A ball nut's steel body is split along one side so that it can be drawn in, and the split leaks grease. Close it.

Measured from the nut's axis, the split is 2.5 mm wide from 13 mm radius outward and only 0.4 mm further in. It runs the full 57 mm length, and adjustment may narrow it by another 0.2 mm. The body is 38 mm in diameter at both ends, and one end slides into a housing bore, so nothing may stand out past 18.9 mm radius. A clamping screw crosses the split from 20 mm radius outward.

Each end has a recess 28 mm in diameter and 5.7 mm deep that holds a round, soft wiper, which must seat freely. The wiper's bead, 29.2 mm in diameter, snaps into a groove in the recess wall. Under the wiper, on the recess floor, a steel circlip springs out into a groove of 29.4 mm diameter. Lithium grease, 5 to 70 °C, 3,000 a year.

The seal has to keep pressing on both walls while the gap changes, so it is a plain rubber strip held by its own squeeze. Nitrile stands the grease. A steel-rule die cuts it from 3 mm sheet, with no mould to pay for.

In the 2.5 mm gap the 3 mm strip is squeezed by 17%, rising to 23% if the split closes by 0.2 mm. It lies on the step at 13 mm radius and is 4.2 mm wide. Squeezed rubber has to go somewhere: at 2.5 mm thick it spreads to about 5 mm, which reaches 18 mm radius and stays inside the body's outline.

Between the recess floors, 45.6 mm apart, the strip has its full width. Beyond them it narrows to 2.3 mm, starting at 14.9 mm radius, 0.3 mm behind the wipers' edge. Its overall length is 56 mm, 0.5 mm short of each end face.

No step backs the narrow ends' inner edge, so the squeeze swells it toward the wipers. Started right at their edge, at 14.6 mm, the rubber would press 0.26 mm into the beads in the 2.5 mm gap, and they couldn't seat freely. From 14.9 mm the ends spread to 2.76 mm, about 0.23 mm to each side, and reach in to 14.67 mm radius, 0.07 mm clear of the beads. The wipers go in at this gap, before the split is drawn in.

Once the split has closed by 0.12 mm, the rubber meets the beads and shuts the split beside them; at 0.2 mm it reaches 14.55 mm and presses on them by 0.05 mm. With less adjustment than 0.12 mm, a gap of up to 0.07 mm stays open there, and a little grease can creep out. The steel circlip, at 14.7 mm, pushes 0.03 to 0.15 mm of rubber aside.

CAD program (CadQuery, mm):

```python
"""Slit seal."""

import cadquery as cq

LENGTH = 57
SLIT_FLOOR = 13
RECESS_Z = 22.8
BEAD_D = 29.2
STRIP_T, STRIP_INSET = 3, 0.5
STRIP_W = 4.2  # squeezed, it stays inside the spigot's diameter
BEAD_ROOM = 0.3  # the squeezed ends swell toward the wipers' beads

# Drawn at its free thickness, which the slit squeezes by a sixth
outer = SLIT_FLOOR + STRIP_W
end_inner = BEAD_D / 2 + BEAD_ROOM
strip = (
    cq.Workplane("XY")
    .moveTo(outer - STRIP_W / 2, 0)
    .rect(STRIP_W, 2 * RECESS_Z)
    .extrude(STRIP_T)
    .union(
        cq.Workplane("XY")
        .moveTo((outer + end_inner) / 2, 0)
        .rect(outer - end_inner, LENGTH - 2 * STRIP_INSET)
        .extrude(STRIP_T)
    )
)

result = strip
```
